Six open reservoirs in a small dose wheel need a lid of their own, one that also acts as the moving half of a valve. Datum: the wheel's axis and top face.

The wheel is 7.6 mm across with six radial slots, 1.0 mm wide, running out from 1.55 mm radius. A driving pin uses these slots, so they stay open. The reservoirs lie between them, 0.5 mm deep, with 0.25 mm walls to the slots and the rim and 0.25 mm corner radii. The wheel's bore is 0.9 mm, and a gauge pin through it can be used at assembly.

The cover's upper face lies 0.2 mm above the datum and slides under a polished ceiling, pressed up with about 1 mN at most. The ceiling has one outlet, 1.0 mm across at 3.1 mm radius. The wheel stops within 2° of it. Each reservoir is filled through the outlet by a 0.31 mm needle, and staff must be able to see in. 200 a year, always wet.

Each opening is 0.5 mm across at 3.1 mm radius. That passes the 0.31 mm needle and leaves 0.25 mm all round inside the outlet. A stop 2° off shifts it by 0.11 mm, so it stays wholly clear.

The plate repeats the wheel's outline, slots included, so the pin's path stays free. It is 0.2 mm of clear acrylic, which shows the contents and bonds to a wheel of the same plastic.

Bonded flat faces could slide out of line, so a plug 0.1 mm high enters each reservoir. It starts 0.05 mm inside the reservoir's wall and tapers at 45°, which lets it find its place and leaves room for adhesive. The 0.9 mm bore takes the gauge pin.

The cover is milled on its back with the plugs upward. The other face is then polished, because it is the valve face: flatness and finish have to do the work of a seal under such a small force.

The model, in FreeCAD:

```python
"""Reservoir cover. z = 0 is the face that lies on the wheel; a low plug enters each reservoir."""

import math
import FreeCAD as App
import Part
from FreeCAD import Vector

CORNER_R = 0.2  # sharp corners of slots keep the smallest tool's radius
POCKET_R = 0.25  # sharp corners of reservoirs keep a drill's radius
BOND_GAP = 0.05  # line of adhesive round each register
BORE_D = 0.9
STATIONS = 6
STEP = 360 / STATIONS
WHEEL_R = 3.8
COVER_T = 0.2
SLOT_W, SLOT_ROOT = 1.0, 1.55
MOUTH_R = 0.3
RIM_W = 0.25  # walls round the reservoirs
PLUG_H = 0.1  # tapered plugs that locate the cover in the reservoirs
OPENING_D, OPENING_R = 0.5, 3.1
ORIGIN, Z_AXIS = Vector(0, 0, 0), Vector(0, 0, 1)


def around(shape, start_angle=0.0):
    """Copies of the shape at all stations."""
    return [shape.rotated(ORIGIN, Z_AXIS, start_angle + i * STEP) for i in range(STATIONS)]


def polar(radius, angle):
    return Vector(radius * math.cos(angle), radius * math.sin(angle), 0)


def star_plate():
    """The Geneva wheel in plan, with a spoke on +x."""
    # the seam lies in a slot, which keeps an arc across +x in one edge
    star = Part.makeCylinder(WHEEL_R, COVER_T).rotated(ORIGIN, Z_AXIS, STEP / 2)
    slot = Part.makeBox(WHEEL_R, SLOT_W, COVER_T, Vector(SLOT_ROOT, -SLOT_W / 2, 0))
    star = star.cut(around(slot, STEP / 2))

    def upright_edges(shape, inner):
        return [
            e for e in shape.Edges
            if e.BoundBox.ZLength > COVER_T / 2
            and (math.hypot(e.CenterOfMass.x, e.CenterOfMass.y) < WHEEL_R / 2) == inner
        ]

    roots = upright_edges(star, True)
    star = star.makeFillet(CORNER_R, roots)
    # the mouths are the upright edges near the rim
    mouths = [
        e for e in upright_edges(star, False)
        if math.hypot(e.CenterOfMass.x, e.CenterOfMass.y) > WHEEL_R - CORNER_R
    ]
    return star.makeFillet(MOUTH_R, mouths)


def reservoir_outline(gap=0.0):
    """A sector on +x with rounded corners, moved in by gap."""
    half = math.radians(STEP / 2)
    outer_r = WHEEL_R - RIM_W - gap
    inset = SLOT_W / 2 + RIM_W + gap
    r = POCKET_R - gap

    # centres of the corner arcs
    tip = Vector((inset + r) / math.sin(half), 0, 0)
    corner_angle = half - math.asin((inset + r) / (outer_r - r))
    corner = polar(outer_r - r, corner_angle)

    normal = half + math.pi / 2
    side_in = tip + polar(r, normal)
    side_out = corner + polar(r, normal)
    corner_mid = corner + polar(r, (normal + corner_angle) / 2)
    rim = polar(outer_r, corner_angle)

    def flip(p):
        return Vector(p.x, -p.y, p.z)

    return Part.Wire([
        Part.Arc(side_in, tip - Vector(r, 0, 0), flip(side_in)).toShape(),
        Part.LineSegment(flip(side_in), flip(side_out)).toShape(),
        Part.Arc(flip(side_out), flip(corner_mid), flip(rim)).toShape(),
        Part.Arc(flip(rim), Vector(outer_r, 0, 0), rim).toShape(),
        Part.Arc(rim, corner_mid, side_out).toShape(),
        Part.LineSegment(side_out, side_in).toShape(),
    ])


cover = star_plate()

# 45 degree taper: the outline moves in by the height of the plug
plug_end = reservoir_outline(BOND_GAP + PLUG_H).translated(Vector(0, 0, -PLUG_H))
plug = Part.makeLoft([reservoir_outline(BOND_GAP), plug_end], True, True)
cover = cover.fuse(around(plug)).removeSplitter()

opening = Part.makeCylinder(OPENING_D / 2, 3 * COVER_T, Vector(OPENING_R, 0, -COVER_T))
bore = Part.makeCylinder(BORE_D / 2, 3 * COVER_T, Vector(0, 0, -COVER_T))
cover = cover.cut(around(opening) + [bore])

result = cover
Part.show(result)
```
